Background: the instrument cradle of an underwater sled tilts on two pivots, one inside each end plate. This part is the journal. It also holds a spring stack that gives the cradle friction, and anchors the bolt of a second pivot outside the plate.

Stack, from the plate's inner face inward:
- friction washer, 2 mm thick, 14.2 mm hole
- tilt arm, 6 mm, with a plastic bush of 14 mm bore and a 1 mm flange
- thrust washer, 2.5 mm, 15 mm hole
- two disc springs, 28 mm outside, 14.2 mm hole, each to be held at 1.2 mm, where they push with 1,000 N

An M8 bolt comes through an 8.2 mm hole in the plate and reaches 11.9 mm past its inner face. The outer pivot takes 300 N, 30 mm outside the plate. Everything runs wet in seawater. Assembly must not depend on a torque setting for the friction. 40 a year.

The friction must come out right without judgement, so the part's length sets it. The stack adds up to 2 + 6 + 1 + 2.5 + 2 × 1.2 = 13.9 mm, and the journal is exactly that long. When the bolt draws its end hard against the plate, the head leaves the springs at their 1.2 mm and 1,000 N, however tight the bolt is.

The journal is 13.9 mm in diameter, 0.1 mm under the bush. The head is 32 mm across, so it covers the 28 mm springs, and 6 mm thick. Two flats 30 mm apart take a spanner.

An M8 thread runs right through; the bolt fills 11.9 mm of it, about one and a half diameters. It is turned from 316 bar, which suits a wet plastic bush and won't corrode against a stainless bolt, and the flats are milled. Stainless threads can seize on each other, and the tilting arm drags on the head, so the bolt goes in with threadlocker: it lubricates the thread while wet and locks it once cured.

The model, in CadQuery:

```python
"""Pivot nut. The tilt arm's journal, tapped M8 for the pivot bolt. Drawn up to the plate, its head sets the disc springs to their fitted height."""

import cadquery as cq

ARM_T = 6
TILT_BUSH = (14, 16, 7, 22, 1)  # flanged plastic plain bush: bore, outer, length, flange, flange_t; the length includes the flange
PIVOT_NUT_D = 13.9
PIVOT_NUT_HEAD = 32
PIVOT_NUT_FLATS = 30
PIVOT_NUT_H = 6
FRICTION_WASHER = (14.2, 40, 2)
THRUST_WASHER = (15, 28, 2.5)
SPRING_FITTED = 1.2
ARM_IN = FRICTION_WASHER[2] + ARM_T
SPRINGS_IN = ARM_IN + TILT_BUSH[4] + THRUST_WASHER[2]
PIVOT_NUT_L = SPRINGS_IN + 2 * SPRING_FITTED
EDGE = 0.5

# (radius, z) corners, to be revolved about z
PIVOT_NUT_SECTION = [
    (4, 0), (PIVOT_NUT_D / 2 - EDGE, 0), (PIVOT_NUT_D / 2, -EDGE), (PIVOT_NUT_D / 2, -PIVOT_NUT_L),
    (PIVOT_NUT_HEAD / 2, -PIVOT_NUT_L), (PIVOT_NUT_HEAD / 2, -PIVOT_NUT_L - PIVOT_NUT_H), (4, -PIVOT_NUT_L - PIVOT_NUT_H)]

nut = (
    cq.Workplane("XZ")
    .polyline(PIVOT_NUT_SECTION)
    .close()
    .revolve(360, (0, 0, 0), (0, 1, 0))
    .intersect(cq.Workplane("XY").box(2 * PIVOT_NUT_HEAD, PIVOT_NUT_FLATS, 2 * PIVOT_NUT_HEAD))
)

result = nut
```
